On a battery-powered drone the main socket lies on a deck and is plugged by hand at every battery change. Something has to hold it down and keep it from sliding.

- Socket: 27 mm wide, 20 mm long, 13.5 mm high. Each side has an upright groove, 4 mm long and 1.2 mm deep, over its full height. The grooves' middle is 8 mm behind the mouth.
- Deck: 2 mm laminate with 3.4 mm holes 18.3 mm either side of the socket's middle, in line with the grooves. Screws can come from below.
- Another deck lies 28 mm above. A cross-beam under it passes over the socket, 21 mm above the lower deck, and one of its posts stands beside the socket, with its near face 23.5 mm from the socket's middle.
- Allow 100 N of push and pull along the socket.
- It carries over 100 A at peak, so the holder must insulate.
- Quantity: 200 a year.

A bridge over the socket does the job: it presses it on the deck, and ribs in the grooves stop it sliding. PA12 insulates, and printing needs no tool for 200 pieces.

The opening is 27.4 × 13.5 mm. On each side a rib 3.7 mm long stands 1 mm deep in the socket's groove, over the full height. At 100 N the ribs press with 100 / (2 × 1 × 13.5) = 3.7 MPa, which nylon bears easily. The 0.3 mm of play along the groove can be taken up by a little adhesive.

The roof is 2.6 mm thick, so the holder is 16.1 mm high and stays 4.9 mm below the cross-beam. It is only 8 mm wide, and the socket's mouth and leads stay free.

Each foot has a 2.3 mm hole for a 2.9 mm tapping screw from below, which saves nuts between the decks. The ends are rounded about the screws; they reach 22.3 mm from the middle and clear the beam's post by 1.2 mm.

CAD program (CadQuery, mm):

```python
"""Socket holder."""

import cadquery as cq

TAPPING_PILOT = 2.3
MAIN_SOCKET = (27, 20, 13.5)
HOLDER_W, HOLDER_EAR, HOLDER_ROOF, GRIP_GROOVE = 8, 4.8, 2.6, (1.2, 4)
size = MAIN_SOCKET

(wide, _, high), (deep, long) = size, GRIP_GROOVE

grips = (
    cq.Workplane("XY")
    .pushPoints([(-(wide + 0.4) / 2, 0), ((wide + 0.4) / 2, 0)])
    .rect(2 * deep, long - 0.3)
    .extrude(high)
)
opening = cq.Workplane("XY").rect(wide + 0.4, 2 * HOLDER_W).extrude(high).cut(grips)

result = (
    cq.Workplane("XY")
    .slot2D(wide + 2 * HOLDER_EAR + HOLDER_W, HOLDER_W)
    .extrude(high + HOLDER_ROOF)
    .cut(opening)
    .faces(">Z")
    .workplane(origin=(0, 0, 0))
    .pushPoints([(wide / 2 + HOLDER_EAR, 0), (-wide / 2 - HOLDER_EAR, 0)])
    .hole(TAPPING_PILOT)
)
```
